A NEMA 17 stepper, 42.3 mm square, 0.28 kg and 0.42 N m, has to stand behind a moving carriage and turn a lead screw through a coupling. Please design the piece between them.

Datum: the screw's axis on the carriage's seat; y points back, z up.

- Carriage: a shallow step 64.2 high locates the piece in z. It has M4 threads at z ±26.5.
- Motor: its face lies at y 17. It has a 22 mm pilot, 2 mm high, and M3 threads on a 31 mm square, 4.5 deep.
- Coupling: 19 mm across, from inside the carriage to y 8. Its rear clamp screw, at y 4, is turned with a key from the side once the motor is on.

The screw's thrust is taken elsewhere. The carriage accelerates at about 2 m/s², and the piece rides on it.

The load is small: 0.42 N m over screws 53 mm apart is 8 N each. Alignment and access shape the piece.

It is a bridge, 40 wide, 64 high and 17 deep, milled from 6061-T6 flat bar. Its two feet fit the carriage's step, and a 4 mm web carries the motor, whose pilot sits in a 22.1 bore. A 42 mm gap between the feet is open at both sides, so the key reaches the coupling's clamp screw. The motor's screws go in from inside that gap before the mount meets the carriage.

The feet are 11 mm thick, so the M4 screws run through solid metal along the full depth. At z ±26.5 their 7 mm heads clear the motor's sides by nearly 2 mm, and the mount comes off with the motor still on it.

Milling keeps web and feet parallel. A bent bracket would need its angle corrected to suit the coupling. Powder coat finishes it, with the bore, the motor's face and the feet where they enter the step masked: even a 0.06 mm coat would close the bore to 21.98, and the 22 mm pilot would not go in.

The part in CadQuery (millimetres):

```python
"""Y motor mount."""

import cadquery as cq

CLEAR = {2.5: 2.9, 3: 3.4, 4: 4.5, 5: 5.5, 6: 6.6}
LEAD_IN = 0.4
NEMA17 = dict(side=42.3, pitch=31, pilot=22, boss=2, front=8, rear=9, corner=4.5, wire=1.2)
Y_MOUNT = (40, 17, 64)
Y_MOUNT_WEB = 4
Y_MOUNT_GAP = 42
Y_MOUNT_SCREW_Z = 26.5


def bored(seats, d, depth):
    """A seat with a lead-in."""
    return seats.cskHole(d, d + 2 * LEAD_IN, 90, depth)


wide, deep, high = Y_MOUNT
mount = (
    cq.Workplane("XY")
    .box(wide, deep, high, centered=(True, False, True))
    .cut(cq.Workplane("XY").box(2 * wide, deep - Y_MOUNT_WEB, Y_MOUNT_GAP, centered=(True, False, True)))
)
mount = bored(mount.faces(">Y").workplane(origin=(0, deep, 0)), NEMA17["pilot"] + 0.1, Y_MOUNT_WEB)
mount = (
    mount.faces(">Y")
    .workplane(origin=(0, deep, 0))
    .rarray(NEMA17["pitch"], NEMA17["pitch"], 2, 2)
    .hole(CLEAR[3], Y_MOUNT_WEB)
    .faces(">Y")
    .workplane(origin=(0, deep, 0))
    .pushPoints([(0, -Y_MOUNT_SCREW_Z), (0, Y_MOUNT_SCREW_Z)])
    .hole(CLEAR[4], deep)
)

result = mount
```
